Please design the measuring tube of a single-use 25 mL pipette, read by eye, for water and culture media.

Heights are from its lower end. Clear polystyrene pieces close both ends. Each enters 1.2 mm with a spigot tapering from 13.2 to 13.0 mm. Each also seats on the tube's end with a ridge on a 14.1 mm circle, 0.3 mm high and narrowing from 0.6 to 0.1 mm. The lower piece holds 1.72 mL up to its spigot's end.

The scale starts at 2 mL, reaches at least 30 mL in steps of 0.25 mL or finer, and is right within 0.5 mL at 25. Leave 2 mL spare above it. The tube may be 280 mm long. It sees 2.5 kPa of suction, and 1 N sideways 32 mm below its lower end while held at the top. We need 5,000,000 a year.

The bore is the measure, so it must be parallel from end to end. That rules out a moulded tube with draft and points to extrusion, vacuum-sized and cut square. Clear polystyrene lets the level be read and welds to the end pieces.

The spigots set the bore at 13.2 mm, which makes a millilitre 7.31 mm high. Held to 0.05 mm, the bore shifts the 25 mL reading by 0.18 mL. A 0.9 mm wall gives 15 mm outside and leaves 0.15 mm of land on each side of the ridges. The side load bends the tube below its top joint to 2.1 MPa (282 N mm / 133 mm³).

The scale runs to 32 mL in 0.2 mL steps, with its top line at 222 mm. A length of 250 mm leaves 3.6 mL above that. The lines are printed, though drawn 0.05 mm deep, and their numbers are still to be drawn. The end grooves show the ridges as welded in.

CAD program (CadQuery, mm):

```python
"""Barrel. Graduated tube, with its lower end on z = 0. Its outside is one strip for each band of the scale."""

import cadquery as cq
from math import cos, pi, radians, sin, tan

LENGTH = 309
WALL = 1.5  # of the moulded end pieces
TAPER = 2 * tan(radians(0.5))  # their draft, on the diameter
BARREL_D = 15
BARREL_WALL = 0.9
BORE = BARREL_D - 2 * BARREL_WALL
SPIGOT_L = 1.2
SPIGOT_END_D = BORE - 0.2  # it fills the bore at its root
SPIGOT_BORE = BARREL_D - 2 * WALL
LIP_D, SLOPE_L = SPIGOT_END_D - 0.3, 0.35
RIDGE_H, RIDGE_W, CREST_W = 0.3, 0.6, 0.1
RIDGE_D = BARREL_D - BARREL_WALL
TIP_L = 32
CONE_L = 29.5
OUTLET_D = 2.4
OUTLET_LAND = 1.5  # parallel, against dripping
SLOPE_Z = TIP_L + SPIGOT_L - SLOPE_L
FUNNEL_D = SPIGOT_BORE - TAPER * (SLOPE_Z - CONE_L)
MOUTH_L = 27
BARREL_L = LENGTH - TIP_L - MOUTH_L
FIRST_ML, NOMINAL_ML, LAST_ML = 2, 25, 32
DIVISIONS = 5  # to a mL
LINE_W = 0.3
LINE_DEPTH = 0.05  # the lines are ink on the smooth tube, and nothing cuts its wall; they are drawn engraved
LONG_ARC = (-135, 135)
EXTRA_ARC = (-20, 90)  # the whole mL above the nominal volume
TICK_ARC = (-20, 60)


def frustum(d1, d2, height):
    return pi * height * (d1 * d1 + d1 * d2 + d2 * d2) / 12


ML_PITCH = 1000 / (pi * BORE**2 / 4)
TIP_ML = (frustum(OUTLET_D, OUTLET_D, OUTLET_LAND)
          + frustum(OUTLET_D, FUNNEL_D, CONE_L - OUTLET_LAND)
          + frustum(FUNNEL_D, SPIGOT_BORE, SLOPE_Z - CONE_L)
          + frustum(SPIGOT_BORE, LIP_D, SLOPE_L)) / 1000


def level(ml):
    """How high this volume stands above the barrel's lower end, once the tip is welded on."""
    return SPIGOT_L + (ml - TIP_ML) * ML_PITCH


GRADUATION = [
    (LONG_ARC, range(FIRST_ML, NOMINAL_ML + 1)),
    (EXTRA_ARC, range(NOMINAL_ML + 1, LAST_ML + 1)),
    (TICK_ARC, [ml + k / DIVISIONS for ml in range(FIRST_ML, LAST_ML) for k in range(1, DIVISIONS)]),
]


def half_section(*corners):
    """The outline of a round piece, from its corners as (diameter, height)."""
    return cq.Workplane("XZ").polyline([(d / 2, z) for d, z in corners]).close()


def ridge(seam, way):
    """Corners of an energy director, from the outside in."""
    crest = seam + way * RIDGE_H
    return [(RIDGE_D + RIDGE_W, seam), (RIDGE_D + CREST_W, crest), (RIDGE_D - CREST_W, crest), (RIDGE_D - RIDGE_W, seam)]


def scale_line(start, end):
    """One round-bottomed line, from angle start to angle end."""
    radius = (LINE_W**2 / 4 + LINE_DEPTH**2) / (2 * LINE_DEPTH)
    return (
        cq.Workplane("XZ")
        .moveTo(BARREL_D / 2 - LINE_DEPTH + radius, 0)
        .circle(radius)
        .revolve(end - start, (0, 0), (0, 1))
        .rotate((0, 0, 0), (0, 0, 1), start)
    )


def rim(angle):
    """The point of the barrel's outline at this angle."""
    return BARREL_D / 2 * cos(radians(angle)), BARREL_D / 2 * sin(radians(angle))


lines = [(scale_line(*arc), volumes) for arc, volumes in GRADUATION]
bands = sorted({*LONG_ARC, *EXTRA_ARC, *TICK_ARC})

outside = cq.Workplane("XY").moveTo(*rim(bands[0]))
for start, end in zip(bands, bands[1:] + [bands[0] + 360]):
    outside = outside.threePointArc(rim((start + end) / 2), rim(end))
barrel = outside.close().moveTo(0, 0).circle(BORE / 2).extrude(BARREL_L, clean=False)

# Drawn as welded: the melted ridges are sunk into the square-cut ends
for seam, way in [(0, 1), (BARREL_L, -1)]:
    melted = half_section(*ridge(seam, way)).revolve(360, (0, 0), (0, 1))
    barrel = barrel.cut(melted, clean=False)

for line, volumes in lines:
    scale = (
        cq.Workplane("XY")
        .pushPoints([(0, 0, level(ml)) for ml in volumes])
        .eachpoint(lambda loc: line.val().moved(loc))
    )
    barrel = barrel.cut(scale, clean=False)

result = barrel
```
